- A brace on an operator's handle frame. It ties the top of a guard plate back to the frame.
- Datum: the outer face of the frame's right rail, a 20 mm square aluminium tube that slopes 30 degrees from the vertical.
- The guard is a 4 mm aluminium plate. Its face is vertical and parallel to the rail's face, 73 mm further out, and the joint there lies 120 mm nearer the operator at the same height.
- Both ends are welded.
- Load: knocks on the guard. Allow 200 N square to its face.
- No sharp ends or loose fasteners near the hands.
- One per machine, 60 a year.

The two faces are parallel but offset, so a straight bar meets both at the same angle. I saw it from 40 × 8 mm flat bar with two parallel mitres. Nothing is bent or drilled, and 6061-T6 welds to the aluminium at either end.

The joints lie √(73² + 120²) = 140 mm apart, which is the bar's length on its centreline. The mitres let both ends sit flat for welding.

The 40 mm side stands upright, which gives a long vertical seam at the guard and steadies it against twisting. On the sloping rail only part of that height is seated, so that seam is the weaker one. Across its thin side, a 200 N knock puts about 171 N on a 140 mm lever. Even with no help from the guard's own foot that is 24 N·m, or 57 MPa in the bar.

At the rail the bar's upper corner on the operator's side stands clear of the slope. Left square, it would put sharp sawn edges about 12 mm proud, near the hands. So I round the three edges that meet there to 2 mm, one of them along the whole bar, and break the other three long edges by 0.5 mm, all before it is welded in. The lower corner on the far side is keener: the mitre leaves it a 31-degree edge, which passes the rail's back by about 1.4 mm. I have the seam run round that tip and dressed flush with the rail's back.

CAD program (build123d, mm):

```python
"""Top arm."""

from functools import cache
from build123d import *

HANDLE_HUB_X = (58, 92)
ARM_PLATE_X = -165


def outline(*points, plane=Plane.XY):
    """A closed sketch through (x, y) or (x, y, corner radius)."""
    area = sum(a[0] * b[1] - b[0] * a[1] for a, b in zip(points, points[1:] + points[:1]))
    with BuildSketch(plane) as sketch:
        Polygon(*[p[:2] for p in points[:: 1 if area > 0 else -1]], align=None)
        for p in points:
            if len(p) > 2:
                fillet(sketch.vertices().sort_by_distance((*p[:2], 0))[0], p[2])
    return sketch.sketch


TOP_ARM = Vector(ARM_PLATE_X + HANDLE_HUB_X[1], 120)


@cache
def make_top_arm():
    mitre = 4 * TOP_ARM.Y / TOP_ARM.X
    with BuildPart() as arm:
        extrude(outline((mitre, 4), (-mitre, -4), (TOP_ARM.length - mitre, -4), (TOP_ARM.length + mitre, 4)), 20, both=True)
        fillet(arm.edges().sort_by_distance((-mitre, -4, 20))[:3], 2)  # this corner stands proud of the sloping rail
        Box(400, 33.23, 33.23, rotation=(45, 0, 0), mode=Mode.INTERSECT)  # a square set on its edge breaks the other long edges by 0.5
    return arm.part


result = make_top_arm()
```
